- Shuts the end of a hollow robot forearm, just behind the wrist motor, and leads four cables out of it.
- Datum: the forearm's axis, x to the side and z up.
- Forearm: a flat seat round an opening from x = 4.5 to 64 and z = -34 to 34. The seat's recess starts at x = -11 and is 120 mm high.
- Two cables go on to the last motor through a rectangular steel tube, 20 x 30 x 2 mm and 248 mm long. The tube stands square on this part at x = 48, z = 0, with its 30 mm side upright.
- Two cables, 10 and 6.5 mm, turn off to the wrist motor at x = 20.5, z = +18 and -18. A bought split grommet for an 18 x 54 mm window holds them.
- Load: the drag of the cables as the wrist bends.
- 100 yearly.

Everything here lies in one plane, so a flat laser-cut plate does it. I take 4 mm S235, thick enough to weld the 2 mm tube to without pulling the plate out of flat.

There are two windows. One is 16 x 26 mm, the same as the tube's inside, so the cables meet no step. The other is 18 x 54 mm for the grommet. Both have 2 mm corners. A web of 10.5 mm remains between them, enough for the weld along the tube's side.

The outline is 92 x 104 mm, centred on x = 38. It overlaps the opening by at least 12 mm all round and clears the recess by 3 mm at the side and 8 mm above and below.

Four M5 screws stand near the corners, at x = 2 and 74 and z = ±44, outside the opening. The edges are tumbled before welding, because cables are pulled past them.

CAD program (FreeCAD, mm):

```python
"""Guide plate, drawn lying flat with its seat side on z = 0.

The forearm's axis is the program's z axis. x runs to the side as in the brief, and y here is the brief's z. The tube stands on the upper face.
"""

import FreeCAD as App
import Part
from FreeCAD import Vector

CLEARANCE = {3: 3.4, 4: 4.5, 5: 5.5, 6: 6.6, 8: 9, 10: 11, 12: 13.5, 16: 17.5, 20: 22}  # ISO 273
COVER_THICK = 4
GUIDE_PLATE = (92, 104)
GUIDE_PLATE_X = 38
GUIDE_TUBE = (20, 30)
GUIDE_WALL = 2
GUIDE_X = 48
GUIDE_BORE = tuple(side - 2 * GUIDE_WALL for side in GUIDE_TUBE)
J5_WAY, J5_WAY_X, GROMMET_R = (18, 54), 20.5, 2  # the window for the wrist motor's two cables, its place in x, and the corner radius of both windows

GUIDE_SPOTS = [(GUIDE_PLATE_X + u * (GUIDE_PLATE[0] / 2 - 10), v * (GUIDE_PLATE[1] / 2 - 8)) for u in (-1, 1) for v in (-1, 1)]


def centred(size, r, x=0):
    """A block as thick as the plate, centred on (x, 0), with its upright edges rounded."""
    block = Part.makeBox(size[0], size[1], COVER_THICK, Vector(x - size[0] / 2, -size[1] / 2, 0))
    upright = [e for e in block.Edges if abs(e.CenterOfMass.z - COVER_THICK / 2) < 1e-6]
    return block.makeFillet(r, upright)


windows = [centred(GUIDE_BORE, GROMMET_R, GUIDE_X), centred(J5_WAY, GROMMET_R, J5_WAY_X)]
holes = [Part.makeCylinder(CLEARANCE[5] / 2, COVER_THICK, Vector(x, y, 0)) for x, y in GUIDE_SPOTS]

result = centred(GUIDE_PLATE, 6, GUIDE_PLATE_X).cut(holes + windows)
Part.show(result)
```
